- One sheet of the stator core in an outer-rotor wheel motor. The pack is 7 mm high and must hold together before it is wound.
- All radii are from the motor's axis. Twenty magnets turn outside it, their faces at 28.8 mm, with a 0.3 mm air gap.
- Eighteen coils of 0.36 mm wire, one to a tooth. Each tooth carries 40 µWb, half of which returns each way behind it.
- Inside is a 15.96 mm hub with a keyway 2.1 mm wide, its floor at 7.35 mm, in line with tooth 0. Peak torque is 0.85 N·m.
- Plastic sockets, 2.2 mm in diameter, sink into the core at radius 14.8 mm, behind teeth 0, 3, 6, 12 and 15.
- Speed is 210 rpm, so the flux alternates at 35 Hz. Low mass matters.
- 2.6 million a year, 13 in each motor.

At 35 Hz eddy losses are small, so ordinary 0.5 mm electrical steel will do, and 13 of these with one end sheet make the 7 mm. Millions of identical flat pieces call for a progressive die.

- Teeth are 3.2 mm wide: 40 µWb / (3.2 × 7 mm) = 1.8 T, close to the steel's limit. That leaves the slots for copper.
- The yoke is 2.2 mm wide and carries half as much flux, at 1.3 T.
- Shoes 7.7 mm wide face the magnets and leave 1.9 mm between them for the wire to enter.
- Six windows inside the yoke take out about 1.3 g a sheet. Their notches clear the sockets by 0.1 mm, behind the middle of a tooth, where the flux divides.
- Six half-sheared pegs, 1.2 mm in diameter and 0.25 mm high, press into the next sheet. They stand where spoke meets yoke, where there is most metal.
- A 2 mm key sets the angle in the 16 mm bore.

CAD program (build123d, mm):

```python
"""Lamination."""

import math
from build123d import *

CUP_D = 64
CUP_T = 1.2
CUP_IN_R = CUP_D / 2 - CUP_T
FLUX_RING_T = 0.5  # with the cup's wall, it carries the magnets' flux at 1.6 T
MAGNET_T = 1.5  # with the glue behind it
MAGNET_R = CUP_IN_R - FLUX_RING_T - MAGNET_T
AIR_GAP = 0.3
TEETH = 18
CORE_R = MAGNET_R - AIR_GAP
SHEET_T = 0.5
CORE_BORE = 16
YOKE_R = 17  # to the flat at each tooth's root
TOOTH_W = 3.2
SHOE_R = 27.2
SHOE_W = 7.7
SLOT_CORNER = 0.3
WINDOWS = 6
WINDOW_R = (9.3, 14.8)
SPOKE_W = 2.2
WINDOW_CORNER = 1
NOTCH_CORNER = 0.4
INTERLOCK_R = 15.3  # where each spoke meets the yoke, a half-sheared peg locks into the next sheet
INTERLOCK_D, INTERLOCK_H = 1.2, 0.25
INTERLOCK_PRESS = 0.02
KEY_W = 2
KEY_R = 7.45
LINER_T = 0.6
LINER_PLAY = 0.1
TERMINAL_R = 14.8
SOCKET_D = 2.2


def polar(r, angle):
    return r * math.cos(math.radians(angle)), r * math.sin(math.radians(angle))


INTERLOCKS = [polar(INTERLOCK_R, (k + 0.5) * 360 / WINDOWS) for k in range(WINDOWS)]


def toothed(grow, shoe_w, outer):
    """Yoke, teeth and shoes out to the radius outer, grown into the slots."""
    with BuildSketch() as star:
        RegularPolygon(YOKE_R + grow, TEETH, major_radius=False, rotation=180 / TEETH)
        with PolarLocations((YOKE_R + SHOE_R) / 2, TEETH):
            Rectangle(SHOE_R - YOKE_R, TOOTH_W + 2 * grow)
        with PolarLocations(SHOE_R - grow, TEETH):
            Rectangle(3, shoe_w, align=(Align.MIN, Align.CENTER))
        half = TOOTH_W / 2 + grow
        corners = [math.hypot(YOKE_R + grow, half), math.hypot(SHOE_R - grow, half)]
        if grow < LINER_T:
            fillet([v for v in star.vertices() if any(abs(math.hypot(v.X, v.Y) - r) < 0.001 for r in corners)], SLOT_CORNER)
        Circle(outer, mode=Mode.INTERSECT)
    return star.sketch


def flat_lamination():
    """A sheet as it is cut: teeth, keyed bore, and windows with a notch for a pin's socket."""
    star = toothed(0, SHOE_W, CORE_R)
    with BuildPart() as sheet:
        with BuildSketch():
            add(star)
            Circle(CORE_BORE / 2, mode=Mode.SUBTRACT)
            with Locations((KEY_R, 0)):
                Rectangle(1, KEY_W, align=(Align.MIN, Align.CENTER))
        extrude(amount=SHEET_T)
        with BuildSketch() as windows:
            Circle(WINDOW_R[1])
            Circle(WINDOW_R[0], mode=Mode.SUBTRACT)
            with PolarLocations(sum(WINDOW_R) / 2, WINDOWS, 180 / WINDOWS):
                Rectangle(WINDOW_R[0], SPOKE_W, mode=Mode.SUBTRACT)
            fillet(windows.vertices(), WINDOW_CORNER)
            with PolarLocations(TERMINAL_R, WINDOWS):
                Circle(SOCKET_D / 2 + LINER_PLAY)
            notches = [Vector(polar(TERMINAL_R, k * 360 / WINDOWS)) for k in range(WINDOWS)]
            fillet([v for v in windows.vertices() if any(abs((v.center() - n).length - SOCKET_D / 2 - LINER_PLAY) < 0.001 for n in notches)
                    and abs(v.center().length - WINDOW_R[1]) < 0.001], NOTCH_CORNER)
        extrude(amount=SHEET_T, mode=Mode.SUBTRACT)
    return sheet.part


flat = flat_lamination()
with BuildPart() as sheet:
    add(flat)
    with BuildSketch(Plane.XY.offset(SHEET_T)):
        with Locations(*INTERLOCKS):
            Circle((INTERLOCK_D + INTERLOCK_PRESS) / 2)
    extrude(amount=INTERLOCK_H)
    with Locations(*INTERLOCKS):
        Cylinder(INTERLOCK_D / 2, INTERLOCK_H, align=(Align.CENTER, Align.CENTER, Align.MIN), mode=Mode.SUBTRACT)

result = sheet.part
```
